A track's idler wheel is held by a sliding fork with two arms, one on each side. This note is for the arm. Datum: the idler's axle.

The fork slides in the open end of a rectangular tube, 112 x 52 mm inside with R4 inner corners. The tube's mouth is 218 mm behind the axle, and 246 mm when the track has stretched. The fork should still be guided over at least 200 mm then. The arms' inner faces stand 84.2 mm apart, with a cross plate between them 145 to 158 mm behind the axle.

The axle has M16 ends and comes with idler and bearings already on it. The track pulls it backward with up to 5.9 kN. Over an edge the idler lifts 7.4 kN, shared by two arms. Outdoors, in mud; 480 a year.

Bending at the tube's mouth rules: 7.4 kN x 246 mm / 2 = 910 N m an arm. The tube allows 50 mm of height with 1 mm of play above and below. At 12.7 mm thick, less its bevels, the arm has about 4.9 cm³, so the stress is 185 MPa. S235 would leave little margin, so it is S355.

Two such arms put their outer faces 109.6 mm apart, 1.2 mm clear of the tube on each side. A square corner would still touch the tube's R4, as it lies 4.1 mm from that arc's centre. Both outer edges are therefore milled off by 4 mm after laser cutting.

The arm reaches 458 mm behind the axle, which leaves 212 mm of guide at full stretch. In front, a 16.4 mm slot opens forward. The complete idler slides in there, and the track's pull holds its axle against the slot's closed end.

CAD program (CadQuery, mm):

```python
"""Fork arm. About the idler's axis, its outer face on top; track tension presses the axle into the slot's end."""

import cadquery as cq

BLOCK_T = 12.7
SIDES = (-1, 1)  # the arm's two long edges
PITCH = 72
LINKS = 47
TEETH = 13
SPROCKET_X = -606
CENTRES = (LINKS - TEETH) * PITCH / 2
IDLER_X = SPROCKET_X + CENTRES
AXLE_THREAD = 16
ARM_H = 50
ARM_EDGE = 4
ARM_X = (160, 644)

back, front = ARM_X[0] - IDLER_X, ARM_X[1] - IDLER_X
slot_w = AXLE_THREAD + 0.4

arm = (
    cq.Workplane("XY")
    .moveTo((back + front) / 2, 0)
    .rect(front - back, ARM_H)
    .extrude(BLOCK_T)
    .edges("|Z and <X")
    .chamfer(4)
    .edges("|Z and >X")
    .fillet(12)
    .moveTo(front, 0)
    .slot2D(2 * front + slot_w, slot_w)
    .cutBlind(BLOCK_T)
)
bevels = (
    cq.Workplane("YZ")
    .pushPoints([(s * ARM_H / 2, BLOCK_T) for s in SIDES])
    .polygon(4, 2 * ARM_EDGE)
    .extrude(-back, both=True)
)

result = arm.cut(bevels)
```
